A cable reel of 2 kg hangs outside a robot's deck box, 96 mm outboard of the two M6 bolts that hold its bracket on the 2 mm lid, and driving may shake it at 5 g. Under the lid, in the box's front corner, those bolts need an anchor that carries the load into the walls. From the inner faces of side and front wall, the bolts lie 33 and 55 mm in from the side and 25 mm from the front; a tray's M6 nut, about 90 mm further down at 17 and 29 mm, must stay within reach of a socket spanner from above. Another fitting begins 72 mm from the side wall. One is needed for each robot, 25 a year.

Shaken at 5 g, the reel twists its bracket with 2 × 9.81 × 5 × 0.096 = 9.4 N m. Over bolts 22 mm apart that is about 430 N on each, too much to leave to a 2 mm lid.

I therefore put a solid block into the corner: 65 × 40 mm, sawn from 10 mm flat 6061 and welded to both walls, so that the load leaves along two edges. The thickness gives the M6 bolts up to ten turns of thread. The block ends 10 mm past the inner bolt and stays 7 mm clear of the next fitting.

It would cover the tray's nut, so a 16 mm hole lets a socket for a 10 mm nut pass. Between this hole and the nearer thread 5.5 mm of metal remains, and 9 mm towards the side wall. Sawing, drilling and tapping are all the work there is.

The model, in build123d:

```python
"""Reel cleat. x and y count from the robot's middle: the side wall's inner face lies at x = -187, the front wall's at y = -7. z = 0 is the underside."""

from build123d import *

THIN, SHEET, PLATE = 2, 3, 5
HULL_HALF = 185
WALL_X = HULL_HALF - PLATE
LEDGE_W = 20
LEDGE_H = 10
LEDGE_X = WALL_X - LEDGE_W / 2
BOX_HALF = HULL_HALF + THIN + SHEET
BOX_Y0 = -10
MOUNT_YS = (22, 308)
REEL_Y = 18
REEL_BOLTS = [(-154, REEL_Y), (-132, REEL_Y)]
SOCKET_WAY_D, SOCKET_WAY_AT = 16, (-LEDGE_X, MOUNT_YS[0])  # through the reel's cleat to a nut of the tray


def holes(diameter, points):
    """Round holes in the open sketch."""
    with Locations(*points):
        Circle(diameter / 2, mode=Mode.SUBTRACT)


def panel(x0, x1, y0, y1, radius=0, mode=Mode.ADD):
    """A rectangle in the open sketch, by its edges."""
    with Locations(((x0 + x1) / 2, (y0 + y1) / 2)):
        if radius:
            RectangleRounded(x1 - x0, y1 - y0, radius, mode=mode)
        else:
            Rectangle(x1 - x0, y1 - y0, mode=mode)


with BuildPart() as cleat:
    with BuildSketch():
        panel(SHEET - BOX_HALF, REEL_BOLTS[1][0] + 10, BOX_Y0 + SHEET, BOX_Y0 + SHEET + 2 * LEDGE_W)
        holes(6, REEL_BOLTS)
        holes(SOCKET_WAY_D, [SOCKET_WAY_AT])
    extrude(amount=LEDGE_H)

result = cleat.part
```
